The middle segment of a robot thumb is covered by two plastic half shells, and needs a grip surface where it closes on objects with up to 15 N. Measured along the segment from its first joint, the shells have a seat that is 18.4 mm wide and 21.7 high at 8 mm, and 15.8 wide and 18.9 high at 18 mm. A step about 1 mm high, which waves between about 6.7 and 7.8 mm, bounds the seat at the rear. In front, a screw head of 4.5 mm diameter on each flank, at 23 mm, must stay free. The part has to go on over the finished thumb tip, 15.4 mm wide and 17 high, and the two shells must still come apart for repair. We need 1,000 a year for dry indoor use.

A closed ring has no ends to peel, so I choose a ring rather than a patch. It does not stay on by itself, as the seat narrows toward the tip and the ring is moulded to the seat's size: the bond to the shell must hold it. A drag of 15 N on some 350 mm² of bond is only 0.04 N/mm². It is compression moulded in NBR on a mandrel with the shape of the seat.

It is about 1 mm thick, the height of the step, so the rubber runs flush into the plastic behind it. The taper matches the seat. Even the narrow end, 15.8 mm wide, is wider than the thumb's tip, so the ring goes on from the front with little stretching.

The rear edge follows the wave of the step. The front edge lies at about 18 to 19 mm and draws back on each flank, which leaves the screw heads at 23 mm free. The ring is bonded to one shell only. For repair it stays with that shell, and the other half slips out of it.

CAD program (CadQuery, mm):

```python
"""Thumb pad."""

import math
import cadquery as cq

DRAFT = 1
HEEL_SKIN = [(-8, 10.4, -10.5, 16.8, 4), (1, 10.6, -10, 17.2, 4), (8, 10.2, -9, 14.6, 3.6), (21, 8.5, -7.9, 12.4, 3)]
WAIST_SKIN = [(4, 9.5, -8.8, 15.4, 3.8), (8, 9.2, -8.1, 13.6, 3.6), (18, 7.9, -7.2, 11.7, 3.2), (29, 7.5, -7, 11, 3)]


def even(rows, count):
    """Rows at even steps of x, on curves through the given ones that never overshoot them."""
    rates = [[(v - u) / (b[0] - a[0]) for u, v in zip(a, b)] for a, b in zip(rows, rows[1:])]
    slopes = [rates[0], *([2 * p * q / (p + q) if p * q > 0 else 0 for p, q in zip(a, b)] for a, b in zip(rates, rates[1:])), rates[-1]]
    out = []
    for i in range(count):
        x = rows[0][0] + (rows[-1][0] - rows[0][0]) * i / (count - 1)
        k = min(sum(row[0] <= x for row in rows), len(rates)) - 1
        step = rows[k + 1][0] - rows[k][0]
        t = (x - rows[k][0]) / step
        out.append([(1 + 2 * t) * (1 - t) ** 2 * a + t * (1 - t) ** 2 * step * p + t * t * (3 - 2 * t) * b + t * t * (t - 1) * step * q
                    for a, b, p, q in zip(rows[k], rows[k + 1], slopes[k], slopes[k + 1])])
    return out


def half_oval(x, half, z0, z1, fullness, spans=14):
    """One side of a digit's section, from its palm side to its back; it leans in from the parting by the draft."""
    mid, high, lean = (z0 + z1) / 2, (z1 - z0) / 2, abs(half) * math.tan(math.radians(1.5 * DRAFT))
    power = 2 / fullness
    fine = []
    for k in range(401):
        out = math.sin(k * math.pi / 400) ** power if 0 < k < 400 else 0
        cosine = math.cos(k * math.pi / 400)
        fine.append(cq.Vector(x, half * out, mid - (high - lean * out) * math.copysign(abs(cosine) ** power, cosine)))
    run = [0]
    for a, b in zip(fine, fine[1:]):
        run.append(run[-1] + (b - a).Length)
    points = [fine[0]]
    for k in range(1, spans):
        s = run[-1] * k / spans
        i = sum(length <= s for length in run) - 1
        points.append(fine[i] + (fine[i + 1] - fine[i]) * ((s - run[i]) / (run[i + 1] - run[i])))
    points.append(fine[-1])
    ways = [cq.Vector(0, way * half, lean).normalized() * (run[-1] / spans) for way in (1, -1)]
    return cq.Edge.makeSpline(points, tangents=ways, parameters=list(range(spans + 1)), scale=False)


def limb(rows):
    """A digit's smooth body through rows."""
    sections = [cq.Wire.assembleEdges([half_oval(x, -half, z0, z1, n), half_oval(x, half, z0, z1, n)])
                for x, half, z0, z1, n in even(rows, 12)]
    return cq.Workplane(obj=cq.Solid.makeLoft(sections))


def thumb_pad_zone():
    """The pad's edges wave round the screws."""
    corners = [(6, -14, 0), (18.5, -14, 0), (19.3, -6, 8), (18, 0, 10), (19.3, 7, 8), (18, 20, 0), (9, 20, 0), (6.6, 9, 10), (8, 1, 12)]
    zone = cq.Workplane("XZ", origin=(0, 12, 0)).polyline([(x, z) for x, z, _ in corners]).close().extrude(24)
    for x, z, radius in corners:
        if radius:
            zone = zone.edges(cq.selectors.NearestToPointSelector((x, 0, z))).fillet(radius)
    return zone


hollow = True

pad = limb(HEEL_SKIN).intersect(thumb_pad_zone())
if hollow:
    pad = pad.cut(limb(WAIST_SKIN))

result = pad
```
